A robot lifts a bag gripper by this part. Origin at its centre, x lengthwise.

Above:
- wrist adapter: 80 spigot, six M10 on a 125 circle from 30°, 6 dowel at x 62.5
- gearbox at x 330: 40 pilot, four M5 on a 52 circle from 45°
- feet, M5: (±42, 102 and 178), (−257 and −123, −8 and 48), (−345, 26 and 106)
- hose clips, M6: (±285, 142)
- sensors: M12 × 1 at (257, 39), M18 × 1 at (0, −120)

Below:
- two 15 wide bars at y ±172.5: M8 at x ±68, ±204, ±340; dowels 6 at ±364, spacing ±0.18
- end member: M8 at (−377.5, ±55)
- posts, M8: (−280, 0), ±(116, 39), ±(298, 39)

The bars hang 1530 N on it. Keep it light. 60 a year.

One flat plate can place all of this, so I take 8 mm 6061-T6, 770 × 394, cut by laser. The 80 and 40 seats and the dowel slots are milled on the router, and the small holes are drilled in a jig.

The load runs from the bars to the adapter's screws. Each bar hangs 765 N about 110 out, 84 N m. Counting only the solid strip between the windows, less the sensor's hole, 212 × 8 mm carries it at 37 MPa.

Three windows beside that strip take out about 0.76 kg. They keep clear of the bars and of every foot.

Each bar has one dowel in a 6 hole at x −364 and the other in an 8 × 6.04 slot at x 364. The hole places the bar and the slot aligns it, with 1 mm of room each way for the ±0.18. The adapter's dowel has a slot that points at the spigot. Anodised, fits masked.

The part in CadQuery (millimetres):

```python
"""Top plate. Its underside lies on z = 0, centred in x and y."""

from math import cos, radians, sin
import cadquery as cq

TRAVEL_IN, TRAVEL_OUT = 28, 72  # of each carriage
CLEAR = {4: 4.5, 5: 5.5, 6: 6.6, 8: 9, 10: 11, 12: 13}
LEAD = 0.5
PLAY = 0.04
DOWEL = 6
DOWEL_SLOT = (8, DOWEL + PLAY)  # length and width; it points at the hole or spigot that places the piece
THICK = 15
PIVOT_X = 272
BAR_Y = 180
DECK_L = 770
DECK_W = 394
DECK_T = 8
DECK_R = 12
BAR_MID, END_X = BAR_Y - THICK / 2, DECK_L / 2 - THICK / 2
POCKET_R = 7
DECK_WINDOWS = [((115, 275), (-150, -56)), ((115, 265), (56, 150)), ((-180, -115), (-150, -56))]  # from and to in x and y
DECK_SCREW_X, DECK_DOWEL_X, DECK_END_Y = (-340, -204, -68, 68, 204, 340), 364, 55
DECK_SCREWS = [(x, s * BAR_MID) for s in (-1, 1) for x in DECK_SCREW_X] + [(-END_X, s * DECK_END_Y) for s in (-1, 1)]
DECK_DOWELS = [(a * DECK_DOWEL_X, b * BAR_MID) for a in (-1, 1) for b in (-1, 1)]
FLANGE_PCD = 125
SPIGOT_D = 80
DECK_DOWEL_HOLES, DECK_DOWEL_SLOTS = DECK_DOWELS[:2], DECK_DOWELS[2:] + [(FLANGE_PCD / 2, 0)]
PULLEY_X = 330
PULLEY_R = 30.9
REDUCER_PILOT = 40
REDUCER_PCD = 52
IDLER_POST_X = -280
CLAMP_U = 87
CLAMP_L = 60
BELT_BLOCK_T = 16
BUFFER = (14, 22, 15)
BELT_BLOCK_Y = -PULLEY_R - BELT_BLOCK_T / 2
STOP_POSTS = [(s * (CLAMP_U - PIVOT_X + travel + side * (CLAMP_L + BUFFER[1]) / 2), s * BELT_BLOCK_Y) for s in (1, -1) for travel, side in ((TRAVEL_IN, 1), (-TRAVEL_OUT, -1))]
MANIFOLD = (0, 140)
MANIFOLD_SCREWS = (84, 76)
BOX = (-190, 20)
BOX_SCREWS = (134, 56)
REGULATOR = (-345, 66)
REGULATOR_SCREWS = 80
BAG_SENSOR = (0, -120)
HOME_SWITCH = (PIVOT_X - CLAMP_U + TRAVEL_OUT, 39)
DECK_CLIP = (285, 142)


def window(x, y):
    """A rounded opening between two x and two y."""
    return (
        cq.Workplane("XY")
        .moveTo((x[0] + x[1]) / 2, (y[0] + y[1]) / 2)
        .rect(x[1] - x[0], y[1] - y[0])
        .extrude(DECK_T)
        .edges("|Z")
        .fillet(POCKET_R)
    )


def ring(pcd, count, start=0):
    return [(pcd / 2 * cos(radians(start + 360 * k / count)), pcd / 2 * sin(radians(start + 360 * k / count))) for k in range(count)]


def grid(dx, dy, at=(0, 0)):
    return [(at[0] + a * dx / 2, at[1] + b * dy / 2) for a in (-1, 1) for b in (-1, 1)]


UNIT_SCREWS = grid(*MANIFOLD_SCREWS, MANIFOLD) + grid(*BOX_SCREWS, BOX) + [(REGULATOR[0], REGULATOR[1] + s * REGULATOR_SCREWS / 2) for s in (-1, 1)]

plate = (
    cq.Workplane("XY")
    .box(DECK_L, DECK_W, DECK_T, centered=(True, True, False))
    .edges("|Z")
    .fillet(DECK_R)
)
for x, y in DECK_WINDOWS:
    plate = plate.cut(window(x, y))

# bored seats with their lead-ins, then the dowel slots
plate = (
    plate.faces(">Z")
    .workplane(origin=(0, 0, 0))
    .pushPoints([(0, 0)])
    .cskHole(SPIGOT_D, SPIGOT_D + 2 * LEAD, 90)
    .pushPoints([(PULLEY_X, 0)])
    .cskHole(REDUCER_PILOT, REDUCER_PILOT + 2 * LEAD, 90)
    .pushPoints(DECK_DOWEL_SLOTS)
    .slot2D(*DOWEL_SLOT)
    .cutThruAll()
)
for points, d in [
    (DECK_SCREWS + STOP_POSTS + [(IDLER_POST_X, 0)], CLEAR[8]),
    (DECK_DOWEL_HOLES, DOWEL),
    (ring(FLANGE_PCD, 6, 30), CLEAR[10]),
    ([(PULLEY_X + x, y) for x, y in ring(REDUCER_PCD, 4, 45)], CLEAR[5]),
    ([(s * DECK_CLIP[0], DECK_CLIP[1]) for s in (-1, 1)], CLEAR[6]),
    (UNIT_SCREWS, 5), ([HOME_SWITCH], 12), ([BAG_SENSOR], 18),  # tapped M5, M12 x 1 and M18 x 1
]:
    plate = plate.pushPoints(points).hole(d)

result = plate
```
